- Closes the inner bearing housing of an idle wheel on a rail cart; keeps grease in and dust out.
- Datum: the housing's outer face. Its bore is 140 mm.
- Six M8 threads on a 160 circle, the first at 30 degrees.
- The bearing's outer ring, 140 in diameter, lies 26 inside the face. It must be free to move 2 mm either way.
- The axle's end lies 5 inside the face, with a 105 mm locknut behind it.
- The housing's own bolts stand round the cover on a 214 circle, with washers 30.7 across.
- The bearing is greased through the cover, from an M6 nipple.
- 200 a year.

The bearing must float, so the cover's pilot reaches 24 mm into the bore and stops 2 mm short of the ring. It is 139.9 mm in diameter, a free fit that still centres the cover.

A hollow 124 mm wide at the mouth clears the locknut by more than 8 mm all round and leaves room for grease. It runs 6 mm past the housing's face, under a 10 mm floor. Cast hollows save turning out a solid disc, so the cover is sand cast in ductile iron with 2 degrees of draft inside, then turned and drilled.

The flange is 178 mm across and 12 thick. The housing bolts' washers begin at a radius of 91.6 mm, so its 89 mm radius stays inside them. A 132 mm boss, 16 high, holds the nipple's thread 56 mm from the centre, where it opens into the hollow.

The model, in CadQuery:

```python
"""Floating cover."""

import math
import cadquery as cq

LEAD = 1  # lead-in chamfers
BEARING_OD = 140
BEARING_W = 33
BEARING_Z, FLOAT = 101, 2  # the located bearing's inner face; the other one floats this far each way
PAD_FACE = 140
HOUSING_T = 22
COVER_D, COVER_T, COVER_PCD, COVER_ANGLES = 178, 12, 160, range(30, 360, 60)  # M8
BOSS_D, BOSS_H, COVER_BORE, COVER_FLOOR, COVER_PLAY, COVER_DRAFT, COVER_R = 132, 16, 124, 6, 0.1, 2, 3
LOCATING_SPIGOT = PAD_FACE + HOUSING_T - BEARING_Z - BEARING_W
FLOATING_SPIGOT = LOCATING_SPIGOT - 2 * FLOAT
NIPPLE_R = 56
CLEAR = {3: 3.2, 4: 4.5, 5: 5.5, 6: 6.6, 8: 9, 10: 11, 12: 13.5, 16: 17.5, 20: 22}


def tan(angle):
    return math.tan(math.radians(angle))


def cover_room(spigot, floor):
    """The cast hollow in a cover."""
    top = (COVER_BORE / 2 - (spigot + floor) * tan(COVER_DRAFT), floor)
    return (
        cq.Workplane("XZ")
        .polyline([(0, -spigot - 10), (COVER_BORE / 2 + 10 * tan(COVER_DRAFT), -spigot - 10), top, (0, floor)])
        .close()
        .revolve(360, (0, 0, 0), (0, 1, 0))
        .edges(">Z")
        .fillet(COVER_R)
    )


spigot = FLOATING_SPIGOT
pilot = (BEARING_OD - COVER_PLAY) / 2

# flange, boss and spigot
lid = (
    cq.Workplane("XY")
    .circle(COVER_D / 2)
    .extrude(COVER_T)
    .edges(">Z")
    .chamfer(LEAD)
    .faces(">Z")
    .workplane()
    .circle(BOSS_D / 2)
    .extrude(BOSS_H - COVER_T)
    .edges(">Z")
    .chamfer(LEAD)
    .faces("<Z")
    .workplane()
    .circle(pilot)
    .extrude(spigot)
    .edges("<Z")
    .chamfer(LEAD)
)

# inside corners at the roots of the spigot and the boss
lid = lid.edges(
    cq.selectors.BoxSelector(
        (-pilot - 1, -pilot - 1, -1), (pilot + 1, pilot + 1, COVER_T + 1), boundingbox=True
    )
).fillet(0.8)

lid = lid.cut(cover_room(spigot, COVER_FLOOR))

lid = (
    lid.copyWorkplane(cq.Workplane("XY", origin=(0, 0, COVER_T)))
    .polarArray(COVER_PCD / 2, COVER_ANGLES[0], 360, len(COVER_ANGLES))
    .hole(CLEAR[8])
)
lid = (
    lid.copyWorkplane(cq.Workplane("XY", origin=(0, 0, BOSS_H)))
    .pushPoints([(NIPPLE_R, 0)])
    .hole(6)  # M6, for the grease nipple
)

result = lid
```
